Two upright beams carry the pilot's seat and floor down to the belly, one each side, 110 mm from the centreline. Stations are mm aft of the nose, heights from the wing's chord plane.

The beam stands between frames at 863 and 1,768. The inside of the belly is at -688 at the front, -748 at 1,380 and -758 at the rear. The floor's underside is at -560 as far as 1,060. The seat's underside runs from (1,069, -552) to (1,380, -690) and up to (1,744, -188).

The lap belt's M8 bolt is at (1,380, -722). Cables cross at (950, -625), (1,510, -665) and (1,650, -650). A fitter must reach through near (1,675, -470) to hold a nut.

A hard landing puts 3 kN on each beam. Twelve a year.

Floor, seat, frames and belly all meet this beam at its edges, so a flat plate with the right outline does the job. It is laser-cut from 3 mm 6061, and one drawing serves both sides because the plate can be turned over.

The lower edge follows the belly. The upper edge follows floor, seat pan and seat back, and lies 0.1 mm lower for glue. Measured square to the slope, that leaves 0.09 mm under the pan and 0.06 mm under the back. The seat is then held along its length and not at a few brackets.

Seven round holes lighten the web. Four of them also do the other jobs: 80 mm, 110 mm and 140 mm holes pass the cables, and a 130 mm hole admits the hand. At least 16 mm of plate is left beside each hole.

Under the seat's corner the beam is only 58 mm deep, so that stretch has no hole except the 8.4 mm one for the belt.

CAD program (OpenSCAD, mm):

```openscad
// Keel beam.

$fn = 96;

BOND = 0.1;
// station, half width, top, bottom
HULL = [[60, 60, -377, -499], [200, 106, -304, -560], [450, 166, -184, -636], [770, 217, -52, -704], [1230, 260, 96, -764], [1770, 282, 184, -784],
        [2300, 278, 184, -748], [2900, 242, 112, -672], [3550, 172, 6, -556], [4330, 90, -62, -396], [4700, 58, -72, -318], [5060, 26, -76, -246]];
HULL_FULLNESS = 2.35;  // 2 is an ellipse
HULL_SKIN = 0.8;
CANOPY_END = 1770;
PANEL_FRAME = [860, 3];  // station, thickness
SEAT_FRAME = [CANOPY_END - 2, 4];
FLOOR_Z = -560;
KEEL_X = 110;
KEEL_T = 3;
SEAT_HIP = [1380, -690];
SEAT_PAN = [340, 24];  // length, slope
SEAT_BACK = [620, 54];
LAP_BOLT_Z = -722;
LAP_BOLT_CLEARANCE = 8.4;
eps = 0.1;

function steps(a, b, count = 48) = [for (k = [0 : count]) a + (b - a) * k / count];

function unit(v) = v / norm(v);

function rate(rows, i) = (rows[i + 1] - rows[i]) / (rows[i + 1][0] - rows[i][0]);

// The slope of the curves at an inner row.
function slope(rows, i) =
    let (a = rows[i - 1][0], b = rows[i][0], c = rows[i + 1][0])
    (rate(rows, i - 1) * (c - b) + rate(rows, i) * (b - a)) / (c - a);

// The row at `at`, on smooth curves through the rows; `at` lies between inner rows.
function fair(rows, at) =
    let (
        k = len([for (r = rows) if (r[0] <= at) r]) - 1,
        h = rows[k + 1][0] - rows[k][0],
        t = (at - rows[k][0]) / h
    )
    (1 + 2 * t) * pow(1 - t, 2) * rows[k] + t * pow(1 - t, 2) * h * slope(rows, k)
    + t * t * (3 - 2 * t) * rows[k + 1] + t * t * (t - 1) * h * slope(rows, k + 1);

// The fuselage at station s; v runs from the keel (-1) over the right side to the spine (0) and down the left side (1).
function hull_point(s, v) =
    let (
        row = fair(HULL, s),
        half = row[1],
        top = row[2],
        bottom = row[3],
        across = -sin(180 * v),
        up = cos(180 * v),
        r = pow(pow(abs(across), HULL_FULLNESS) + pow(abs(up), HULL_FULLNESS), -1 / HULL_FULLNESS)
    )
    [half * r * across, -s, (top + bottom) / 2 + (top - bottom) / 2 * r * up];

// The point of section u that lies `depth` under the surface.
function under(u, v, depth) =
    let (
        along = hull_point(u + 0.5, v) - hull_point(u - 0.5, v),
        around = hull_point(u, v + 1e-4) - hull_point(u, v - 1e-4),
        inward = unit(cross([0, -1, 0], around)),
        normal = unit(cross(along, around))
    )
    hull_point(u, v) + inward * depth / abs(inward * normal);

// The height of the belly at x, `depth` under the surface, found by halving the range of v.
function hull_at(station, x, depth, inside = -1, outside = -0.5, count = 24) =
    count == 0 ? under(station, outside, depth)[2] :
    let (middle = (inside + outside) / 2)
    under(station, middle, depth)[0] < x
        ? hull_at(station, x, depth, middle, outside, count - 1)
        : hull_at(station, x, depth, inside, middle, count - 1);

SEAT_KNEE = SEAT_HIP + SEAT_PAN[0] * [-cos(SEAT_PAN[1]), sin(SEAT_PAN[1])];
SEAT_TOP = SEAT_HIP + SEAT_BACK[0] * [cos(SEAT_BACK[1]), sin(SEAT_BACK[1])];

// The height of the inside of the belly, a glue line above the skin.
function belly(station, x) = hull_at(station, x, HULL_SKIN + BOND);

front = PANEL_FRAME[0] + PANEL_FRAME[1] + BOND;
back = SEAT_FRAME[0] - BOND;

module outline() {
    bottom = [for (s = steps(front, back)) [s, belly(s, KEEL_X + KEEL_T)]];
    top = [for (p = [[back, SEAT_TOP[1]], SEAT_TOP, SEAT_HIP, SEAT_KNEE, [SEAT_KNEE[0], FLOOR_Z], [front, FLOOR_Z]])
        p - [0, BOND]];
    polygon(concat(bottom, top));
}

// station, height, diameter
HOLES = [[950, -625, 80], [1060, -638, 90], [1170, -664, 90], [1275, -692, 56], [1510, -665, 110], [1670, -640, 140], [1675, -470, 130]];

difference() {
    linear_extrude(KEEL_T) outline();
    for (hole = HOLES)
        translate([hole[0], hole[1], -eps]) cylinder(d = hole[2], h = KEEL_T + 2 * eps);
    translate([SEAT_HIP[0], LAP_BOLT_Z, -eps]) cylinder(d = LAP_BOLT_CLEARANCE, h = KEEL_T + 2 * eps);
}
```
